A service door has a flat 1.2 mm steel skin, 500 mm wide, with folded flanges on its left and top edges only. Its lower right corner is rounded to 25 mm, and the lower and right edges are still open; this part closes them and carries the hinges. From the skin's lower left corner, with depth measured from its front face, the door is 345 high and may be 15 deep. Two weld-on hinge flags, 17 high and 13 deep, sit on the right edge from 150 and from 320 mm up. The axis of their pins lies 16 deep and 4.1 outside that edge. The door weighs 3.3 kg with its centre about 250 mm from the hinges. 300 doors are made a year.

A flange cannot simply be folded along a rounded corner, so the two open edges get a separate strip. It is laser cut from DC01 steel, rolled once to the 25 mm outer radius, and welded behind the skin. It is 13.8 mm wide, which with the 1.2 mm skin gives the full depth of 15.

The hinges settle the thickness. The door's weight pulls at the upper hinge's pin with 3.3 × 9.81 × 250 / 170 = 48 N, about 15 mm from the weld along the skin. Over the flag's 17 mm height, a 2.5 mm strip sees 48 × 15 × 6 / (17 × 2.5²) = 41 MPa. In 1.2 mm sheet it would be over four times as much, before anyone leans on the open door. The thicker strip also gives the hinge flags solid metal to weld to.

The part in CadQuery (millimetres):

```python
"""Door edge. The strip that closes the door's lower and right edges round the corner, and carries the hinges.
x runs from the door's left edge, y from its front face, and z from the floor, 20 below the door's lower edge."""

import cadquery as cq

WIDTH = 500
FOOT_H = 20
DECK_Z = 365
SKIN = 1.2
CORNER_R = 25
DOOR_D = 15
EDGE_T = 2.5

edge = (
    cq.Workplane("XZ", origin=(0, DOOR_D, 0))
    .moveTo(2 * SKIN, FOOT_H)
    .lineTo(WIDTH - CORNER_R, FOOT_H)
    .tangentArcPoint((WIDTH, FOOT_H + CORNER_R), relative=False)
    .lineTo(WIDTH, DECK_Z - 2 * SKIN)
    .lineTo(WIDTH - EDGE_T, DECK_Z - 2 * SKIN)
    .lineTo(WIDTH - EDGE_T, FOOT_H + CORNER_R)
    .tangentArcPoint((WIDTH - CORNER_R, FOOT_H + EDGE_T), relative=False)
    .lineTo(2 * SKIN, FOOT_H + EDGE_T)
    .close()
    .extrude(DOOR_D - SKIN)
)

result = edge
```
